A hanger carries a parcel on a 0.8 mm line below a drone. This part stands up from the hanger, guides it into a dock and is locked there. Heights are from the hanger's top face.

- The hanger is solid plastic for 27 mm down.
- The dock's bore is 12 mm wide and ends 43.5 mm up.
- A 4 mm locking pin enters from the side at 33.5 mm; its tip stops 3.8 mm from the axis. Before it is pulled, the winch lifts the hanger by half a millimetre.
- A proximity switch, 4 mm across, looks at the part from 6.1 mm off the axis, centred at 38 mm. It senses any metal.
- A 4 mm cross key, 18 mm long, must sit at 19.5 mm, to turn the hanger straight.

A gust loads the lock with 64 N. Outdoors. 60 a year.

The switch needs metal and the hanger should be light, so the spike is solid aluminium, turned, then drilled.

It is 11.6 mm across in the 12 mm bore, with a 2.4 mm chamfer to find its way in. It reaches 43 mm up and 24 mm down into the hanger, where it is bonded and held by a 5 mm cross pin.

The lock pin enters a neck 7 mm across, and so catches 2 mm of shoulder. The neck is 5.3 mm high: 0.4 mm free above the pin and 0.9 mm below, so the winch can lift the load off it. Above it, a plain head fills the switch's view.

The line runs down a 2 mm eye to a knot in a 4 mm cross hole. Sharp rims would chafe the line, which could then drop the parcel, so the eye's top rim has a 0.5 mm radius and the one in the cross hole 0.3 mm, both polished. At the neck, 35 mm² remain; 64 N, caught 4.8 mm off the axis, gives at most 11 MPa.

The model, in CadQuery:

```python
"""Spike. Solid, and pinned and bonded in the hanger. The dock pin enters its neck; the line comes down its eye to a knot in the cross hole. z = 0 is the hanger's top."""

import cadquery as cq

PIN_Z = 517.5
HANGER_TOP = 484
SPIKE_D, SPIKE_IN, SPIKE_TOP, SPIKE_POINT, SPIKE_EYE, SPIKE_NECK = 11.6, 24, 527, 2.4, 2, (3.5, 2.9, 2.4)  # neck: radius, below and above the dock pin
SPIKE_RIMS = (0.3, 0.5)  # radii of the eye's polished rims, in the knot's hole and at the top
KNOT_Z = 510.5
KNOT_D = 4
KEY_Z = 503.5
KEY_D = 4

SPIKE_PIN_D = 5
SPIKE_HOLES = [(KNOT_Z - HANGER_TOP, "YZ", KNOT_D), (KEY_Z - HANGER_TOP, "YZ", KEY_D - 0.03), (-SPIKE_IN / 2, "XZ", SPIKE_PIN_D + 0.1)]  # for the line's knot, the key, and the pin through the hanger

(neck, below, above), r, pin, top = SPIKE_NECK, SPIKE_D / 2, PIN_Z - HANGER_TOP, SPIKE_TOP - HANGER_TOP
part = (
    cq.Workplane("XZ")
    .polyline([(0, -SPIKE_IN), (r - 0.5, -SPIKE_IN), (r, 0.5 - SPIKE_IN), (r, pin - below), (neck, pin - below), (neck, pin + above), (r, pin + above), (r, top - SPIKE_POINT), (r - SPIKE_POINT, top), (0, top)])
    .close()
    .revolve(360, (0, 0, 0), (0, 1, 0))
    .faces(">Z")
    .workplane(origin=(0, 0, top))
    .hole(SPIKE_EYE, SPIKE_TOP - KNOT_Z)
)
for z, plane, d in SPIKE_HOLES:
    part = part.cut(
        cq.Workplane(plane, origin=(0, 0, z))
        .workplane(offset=-SPIKE_D)
        .circle(d / 2)
        .extrude(2 * SPIKE_D)
    )

knot_rim, top_rim = SPIKE_RIMS
part = part.edges(cq.selectors.NearestToPointSelector((0, 0, KNOT_Z - HANGER_TOP + KNOT_D / 2))).fillet(knot_rim)
part = part.faces(">Z").edges(cq.selectors.RadiusNthSelector(0)).fillet(top_rim)

result = part
```
